- Passes torque between a gear motor and an output shaft that may lie up to 0.7 mm off its axis.
- Datum: the motor hub's end face, with distances along the shaft.
- Hub: 22 mm across, with two dogs on one diameter, 5 mm wide and 3 mm high. The 8 mm motor shaft stands out 2.7 mm between them.
- Output shaft: 12 mm in diameter. A tongue 4 mm wide across its end reaches from 5.2 to 8.7 mm, where the full shaft begins. It is set at 90° to the dogs.
- Torque 0.9 N m, 1.7 N m at the motor's limit, in both directions, at 200 rpm.
- Dry, inside a sealed case; no access after assembly.
- 60,000 a year.

Two crossed slots let the disc slide one way on the dogs and the other way on the tongue, which absorbs the offset with little side load on either shaft. Acetal slides well on metal and injection moulds to size.

The disc is 22 mm across, like the hub, and 8.3 mm long in an 8.7 mm space, so it can't jam endwise. The slots are 3 and 3.5 mm deep and leave a 1.8 mm web between them. They are 0.1 to 0.2 mm wider than dogs and tongue, which keeps the lost motion small when the drive reverses.

At 1.7 N m the tongue pushes with about 1,700 / 7.5 = 227 N on each half. Over 5.7 × 2.9 mm of contact, which leaves out the 0.4 mm lead-in at the slot's mouth, that is 13.7 MPa on average. At the tongue's ends it is about twice that, 27 MPa, still well under acetal's yield stress of some 65 MPa.

A 9.6 mm recess clears the end of the motor shaft at the full 0.7 mm offset. Four 3.2 mm holes between the slots core out the corners, where the disc is 8.3 mm thick. The walls are still uneven: up to 5.3 mm stays solid beside walls of 1.3 mm, and acetal can sink or form voids there, so the gate must feed a thick section and the pressure be held until it freezes. Each mould half forms one slot, so no slides are needed.

The model, in CadQuery:

```python
"""Coupling disc. Slides on the hub's dogs and, across them, on the output shaft's tongue, so that the two shafts may lie 0.7 apart.
z = 0 is the disc's end at the motor hub, 0.2 from the hub's end face when the disc is centred in its space; z points to the output shaft."""

import cadquery as cq

DRAFT = 0.6
COUPLING_D = 22
COUPLING_DISC = 8.3
DOG_W, DOG_HIGH, TONGUE_W, TONGUE_HIGH, COUPLING_PLAY = 5, 3, 4, 3.5, 0.2  # the hub's dogs and the output shaft's tongue
SHAFT_D = 8

r, play = COUPLING_D / 2, COUPLING_PLAY / 4

disc = cq.Workplane("XY").circle(r).extrude(COUPLING_DISC, taper=DRAFT)

# slot for the hub's dogs, with room for the shaft's end
dog_slot = cq.Workplane("XY").rect(DOG_W + 2 * play, 2 * (r + 1)).extrude(DOG_HIGH, taper=DRAFT)
shaft_room = cq.Workplane("XY").circle((SHAFT_D + 1.6) / 2).extrude(DOG_HIGH, taper=DRAFT)
disc = disc.cut(dog_slot).cut(shaft_room)

# slot for the output shaft's tongue, with a lead-in at its mouth
w = TONGUE_W / 2
tongue_slot = (
    cq.Workplane("YZ")
    .polyline([
        (-w - play, COUPLING_DISC - TONGUE_HIGH),
        (w + play, COUPLING_DISC - TONGUE_HIGH),
        (w + 2 * play, COUPLING_DISC - 0.4),
        (w + 0.4, COUPLING_DISC),
        (-w - 0.4, COUPLING_DISC),
        (-w - 2 * play, COUPLING_DISC - 0.4),
    ])
    .close()
    .extrude(r + 1, both=True)
)
disc = disc.cut(tongue_slot)

# core out the thick corners
cores = (
    cq.Workplane("XY", origin=(0, 0, COUPLING_DISC))
    .polarArray(r - 3.4, 45, 360, 4)
    .circle(3.2 / 2)
    .extrude(-COUPLING_DISC, taper=DRAFT)
)
disc = disc.cut(cores)

result = disc
```
